- Closes the open underside of a 1U rack power unit and braces its ends.
- 4,000 a year; indoor use; the rack's next unit lies directly below.
- Datum: x from mid-length, y back from the front (mm).
- The case is 438.1 by 72 in plan, and the cover mustn't stand out past it.
- The case is 42.4 high above the cover's seat, and the whole must stay under 44.45 with paint. Nothing may hang below the cover.
- M3 threads wait at x -170, 0 and 170, y 8 and 64; and at x -209.85 and 209.85, y 20 and 52.
- An earth lead ends on a press-in M5 stud at x 0, y 36, which needs a 5 mm hole.
- It carries part of a 250 N push on an end of the case.

About 2 mm of height is left for the sheet, its paint and the screw heads. So the cover is a flat plate of 1.2 mm DC01, and the heads must sink into it.

An ordinary countersunk M3 head is higher than the sheet is thick. I use undercut heads 1.1 mm high, in countersinks 5.8 mm across that narrow to a 4.1 mm hole. They are 0.85 mm deep, which leaves 0.35 mm of straight edge past the cone.

The plate is 434 x 71 mm, so it stays 2 mm inside the case at each end and 0.5 mm at front and back. Corners have a 2 mm radius. All ten threads are used; the four at the ends let the plate prop the end walls.

A turret punch makes it at this volume. The edges are brushed and the plate is powder coated, with the earth stud's seat masked.

The model, in CadQuery:

```python
"""Cover."""

import cadquery as cq

LENGTH = 438.1
DEPTH = 72
SHEET = 1.2
LIP_SCREW = 8
COVER_L, COVER_W, COVER_R = 434, 71, 2
END_LIP_X = LENGTH / 2 - SHEET
END_LIP_SCREWS = 32
LIP_SCREWS = [(x, y) for x in (-170, 0, 170) for y in (LIP_SCREW, DEPTH - LIP_SCREW)]
COVER_SCREWS = LIP_SCREWS + [(i * (END_LIP_X - LIP_SCREW), (DEPTH + j * END_LIP_SCREWS) / 2) for i in (-1, 1) for j in (-1, 1)]
SINK_D = 5.8
SINK_HOLE = 4.1
STUD_D = 5

cover = (
    cq.Workplane("XY", origin=(0, DEPTH / 2, 0))
    .box(COVER_L, COVER_W, SHEET, centered=(True, True, False))
    .edges("|Z")
    .fillet(COVER_R)
    .faces(">Z")
    .workplane(origin=(0, DEPTH / 2, 0))
    .hole(STUD_D)  # its earth stud
)

# countersunk from the underside, where the workplane's y points to -y
cover = (
    cover.faces("<Z")
    .workplane(origin=(0, 0, 0))
    .pushPoints([(x, -y) for x, y in COVER_SCREWS])
    .cskHole(SINK_HOLE, SINK_D, 90)
)

result = cover
```
